People walk and clean around a machine's levelling feet, and the greased wedge in each foot can be touched from both sides unless a guard covers it. The guard is fixed to one side of a floor plate 15 mm thick and 218 mm wide, which has M5 threads 7.5 mm above the floor, 50 mm either side of the foot's centre; the opening to be covered reaches 57 mm either side of that centre and from the floor plate up to a plate 212 mm wide, whose underside moves between 80 and 90 mm above the floor. It carries no load but the odd knock from a shoe, must never touch the moving plate, and is needed 300 times a year.

The guard stays with the floor plate while the leg rises and sinks, so it has to overlap the moving plate at every height. I put its upper edge 100 mm above the floor. With the moving plate at its highest, 90 mm, there is still 10 mm of overlap, and the 3 mm between guard and plate keeps them from rubbing.

The lower edge ends 1 mm above the underside of the floor plate. If the two were level, a tolerance of 0.2 mm on the height of the holes in each of the two parts could let the guard stand up to 0.4 mm proud and take some of the machine's weight on its screws. With the 1 mm, at least 0.6 mm stays free, and there is still 0.9 mm of steel between the countersinks and the lower edge.

Its length of 150 mm covers the opening with 18 mm to spare at each end. The two upper corners are cut off at 15 mm.

It is laser cut from 8 mm S235 and painted yellow, so that people see the foot before they kick it. Two countersunk M5 screws hold it along the bottom edge, and their heads lie flush, so nothing sticks out at shoe height. The countersinks are nearly 3 mm deep and leave 5 mm of steel under the heads.

The piece is symmetrical and has no left or right version; for the other side of the foot it is simply turned round.

The part in build123d (millimetres):

```python
"""Cheek. Guards the open side of the greased wedge."""

from build123d import *

CLEAR = {4: 4.5, 5: 5.5, 6: 6.6, 8: 9, 10: 11, 12: 13.5, 16: 18}
SINK = 2.24  # ISO 10642 head over thread
SHOE_T = 15
CHEEK_L, CHEEK_H, CHEEK_T, CHEEK_CUT, CHEEK_SCREW_Y = 150, 100, 8, 15, 50
CHEEK_GAP = 1  # keeps the lower edge off the floor, from which all heights count
SIDES = (-1, 1)


def at(points, z=0, turn=Rot()):
    return [Pos(x, y, z) * turn for x, y in points]


CHEEK_SCREWS = [(i * CHEEK_SCREW_Y, SHOE_T / 2) for i in SIDES]

with BuildPart() as cheek:
    with BuildSketch() as outline:
        with Locations((0, CHEEK_GAP)):
            Rectangle(CHEEK_L, CHEEK_H - CHEEK_GAP, align=(Align.CENTER, Align.MIN))
        chamfer(outline.vertices().group_by(Axis.Y)[-1], CHEEK_CUT)
    extrude(amount=CHEEK_T)
    with Locations(at(CHEEK_SCREWS, CHEEK_T)):
        CounterSinkHole(CLEAR[5] / 2, 5 * SINK / 2, counter_sink_angle=90)

result = cheek.part
```
